Joins a manipulator's hand to its wrist and encloses the hydraulic motor that rolls the jaw. Distances run from the wrist's yaw axis.

- Two fork plates, inner faces 92.3 mm apart, reach out to 95. Each has M8 screws at 72 and 87, and 10 mm dowels at 79.5, 13 to each side, 13 deep in the housing. One plate carries a zinc anode.
- The wrist actuator fills a 62 mm radius. Its hoses pass on both sides between the forks, and come as near as 30 mm to the centre line.
- Motor: 90 mm diameter, from 108 to 246, with hose ports on one side at 165 and 201.
- A block 114 mm across carries the motor and closes the front at 230. Six M6 screws come through it on a 51 mm radius.
- Moment about the yaw axis: 780 N·m.
- Flooded, 6,000 m. One a year.

The hand is round and the wrist is flat, so the housing is turned from 114 mm 6061 bar and its tail is then milled. Anodising protects it, and the zinc anode on the fork guards it where the stainless dowels and screws touch bare metal.

A 92 mm bore takes the motor with 1 mm all round. It floods, so the wall bears no pressure. Two 22 mm holes let the hoses reach the ports, and a 7 mm hole near the floor drains it. The 11 mm wall has just room for six M6 threads.

The tail begins at 64, 2 mm clear of the actuator. It is 92.3 mm across for the forks but only 56 the other way, so the hoses pass.

Dowels carry the moment, since screws would slip. With 26 mm between them, each takes 780 / 2 / 0.026 = 15 kN. Over 10 × 13 mm that is 115 MPa, where 6061 yields at 276. Their holes are reamed with the forks screwed on, so that all four share the load.

The model, in CadQuery:

```python
"""Roll housing."""

import cadquery as cq

ARM_PLATE = 15.88
PITCH = {6: 1, 8: 1.25}
LEAD_IN = 0.5
DOWEL_FIT = 0.03
SMALL_DRAIN = 7
WRIST_LINK = 159
WRIST = dict(outer=62, width=50.8)
VANE_COVER = 19.05
FORK_GAP = 1.7
WRIST_STACK = WRIST["width"] + 2 * VANE_COVER
TAIL_W, TAIL_L, TAIL_ROWS, TAIL_ACROSS = WRIST_STACK + 2 * FORK_GAP, 95, (72, 87), 13
TAIL_DOWEL = (10, 26)  # two in each fork carry the wrist's moment: 15 kN each at 780 N m
FORK_CLEAR = WRIST["outer"] + 2
ROLL_D = 114
ROLL_TAIL_W = 56
ROLL_MOTOR_D, ROLL_MOTOR_L, ROLL_MOTOR_FACE = 90, 138, 246  # an orbital motor of the OMP 100 class, with its four-bolt face
MOTOR_PORTS_S = (165, 201)
UNION_SKIRT = 16
ROLL_SCREW_R = 51
ROLL_SCREWS = 6
SIDES = (-1, 1)


def tap(size, depth):
    """Blind tapped holes, as (diameter, depth); the tap drill goes three pitches deeper."""
    return [(size, depth), (size - PITCH[size], depth + 3 * PITCH[size])]


TAIL_SCREWS = [(0, WRIST_LINK - s) for s in TAIL_ROWS]
TAIL_DOWELS = [(side * TAIL_ACROSS, WRIST_LINK - sum(TAIL_ROWS) / 2) for side in SIDES]
DOWEL_DEPTH = TAIL_DOWEL[1] / 2 + 2
CUP_R = ROLL_MOTOR_D / 2 + 1
CUP_FLOOR = ROLL_MOTOR_FACE - ROLL_MOTOR_L - 1
UNION_REAR = ROLL_MOTOR_FACE - UNION_SKIRT
TAIL_TOP = TAIL_L + 1
WALL_CUT = ROLL_D / 2 - CUP_R + 2

# the cup for the motor, with lead-in chamfers at its open end
housing = (
    cq.Workplane("XY", origin=(0, 0, TAIL_TOP))
    .circle(ROLL_D / 2)
    .extrude(UNION_REAR - TAIL_TOP)
    .faces(">Z")
    .workplane()
    .circle(CUP_R)
    .cutBlind(CUP_FLOOR - UNION_REAR)
    .faces(">Z")
    .edges()
    .chamfer(LEAD_IN)
)

# the flat-sided tail between the forks
tail = (
    cq.Workplane("XY", origin=(0, 0, FORK_CLEAR))
    .rect(ROLL_TAIL_W, TAIL_W)
    .extrude(TAIL_TOP - FORK_CLEAR)
)
housing = housing.union(tail)

# the tail's pattern on the roll housing's flats
for side in SIDES:
    flat = cq.Workplane("XZ", origin=(0, side * TAIL_W / 2, 0))
    for diameter, depth in tap(8, 15):
        housing = housing.cut(
            flat.pushPoints(TAIL_SCREWS).circle(diameter / 2).extrude(side * depth)
        )
    housing = housing.cut(
        flat.pushPoints(TAIL_DOWELS)
        .circle((TAIL_DOWEL[0] - DOWEL_FIT) / 2)
        .extrude(side * DOWEL_DEPTH)
    )

# roll screws
for diameter, depth in tap(6, 14):
    housing = housing.cut(
        cq.Workplane("XY", origin=(0, 0, UNION_REAR))
        .polarArray(ROLL_SCREW_R, 0, 360, ROLL_SCREWS)
        .circle(diameter / 2)
        .extrude(-depth)
    )

# motor ports and drain
ports = (
    cq.Workplane("XZ", origin=(0, ROLL_D / 2, 0))
    .pushPoints([(0, s) for s in MOTOR_PORTS_S])
    .circle(22 / 2)
    .extrude(WALL_CUT)
)
drain = (
    cq.Workplane("XZ", origin=(0, -ROLL_D / 2, CUP_FLOOR + 8))
    .circle(SMALL_DRAIN / 2)
    .extrude(-WALL_CUT)
)

result = housing.cut(ports).cut(drain)
```
